Background: the upper arm of a laboratory robot is an open tub, 112 mm wide, with electronics inside. It needs a removable top that people see and touch.

Datum: shoulder axis; z = 0 at the arm's finished top; x along the arm.
- The outline is a radius of 56 mm round x = 0 and round x = 225, joined by straight sides. From x = 0 outward the tub's rim is at z = −3. Behind x = 0 the tub itself reaches z = 0, with a 2 mm edge radius to be continued.
- A hub ring, 75 mm across, stands at the axis.
- Four posts at (36, ±48) and (169, ±48), faces at z = −6.5. M3 screws come up through them and enter 3.5 mm.
- The shoulder housing passes 2 mm above, over a radius of 56 mm. The top must come off with it in place.
- No fasteners visible from above. 300 a year.

Hidden screws from below need threads in the lid, and 3 mm is too little for them. So the lid carries four posts of 6 mm diameter, 3.7 mm long, milled in one piece with the plate. The M3 threads are blind and leave about 1 mm of metal above the drill point.

The lid seats on these posts alone. Its plate is 2.8 mm thick, so it stands 0.2 mm clear of the rim. If it touched rim and posts at once, it would rock or bend as the screws are drawn.

The posts are short and stand clear of the tub's walls, so the lid can be tilted and slid out from under the housing. It starts at x = 0.5 and has a 77 mm cut-out, 1 mm clear of the hub ring. The upper edge has the tub's 2 mm radius.

It is milled from 6061 plate, top first, then stuck down on that face while the posts are cut. White paint follows.

CAD program (OpenSCAD, mm):

```openscad
// Upper arm lid.

$fn = 192;
eps = 0.01;

UPPER_LENGTH = 225;
LID_T = 3;
LID_POST_Z = -6.5;
EDGE_R = 2;
LID_INSET = 8;
RING_R = 38;
LID_GRIP = 3.5;
LID_RELIEF = 0.2;  // a lid seats on its four posts alone, and stands so far clear of the link's rim
LID_UNDER = LID_RELIEF - LID_T;
UPPER_ROOT = 56;
UPPER_TIP = 56;
UPPER_LID = [36, 169];
POST_D = 6;
SCREW_D = 3;
PITCH = 0.5;

// Blind thread for a screw that enters upward by grip, with run-out and drill point.
module tap(d, grip) {
    core = (d - PITCH) / 2;
    thread = grip + 1.6 * PITCH;
    floor_z = thread + 1.6 * PITCH;
    rotate_extrude()
        polygon([
            [0, -eps], [d / 2, -eps], [d / 2, thread], [core, thread],
            [core, floor_z], [0, floor_z + core * tan(20)]
        ]);
}

// A disc from LID_UNDER to 0 with its top edge rounded.
module lid_end(r) {
    rotate_extrude()
        polygon(concat(
            [[0, LID_UNDER], [r, LID_UNDER]],
            [for (a = [0:5:90]) [r - EDGE_R + EDGE_R * cos(a), -EDGE_R + EDGE_R * sin(a)]],
            [[0, 0]]
        ));
}

module at_posts() {
    for (x = UPPER_LID, side = [-1, 1])
        translate([x, side * (UPPER_ROOT - LID_INSET), LID_POST_Z])
            children();
}

module link_lid() {
    difference() {
        union() {
            difference() {
                hull() {
                    lid_end(UPPER_ROOT);
                    translate([UPPER_LENGTH, 0, 0])
                        lid_end(UPPER_TIP);
                }
                translate([-UPPER_ROOT - 1, -UPPER_ROOT - 1, LID_UNDER - eps])
                    cube([UPPER_ROOT + 1.5, 2 * UPPER_ROOT + 2, -LID_UNDER + 2 * eps]);
                translate([0, 0, LID_UNDER - eps])
                    cylinder(d = 2 * RING_R + 1, h = -LID_UNDER + 2 * eps);
            }
            // short and clear of the walls: the lid tilts and slides out from under the link above
            at_posts()
                cylinder(d = POST_D, h = LID_UNDER - LID_POST_Z + eps);
        }
        at_posts()
            tap(SCREW_D, LID_GRIP);
    }
}

link_lid();
```
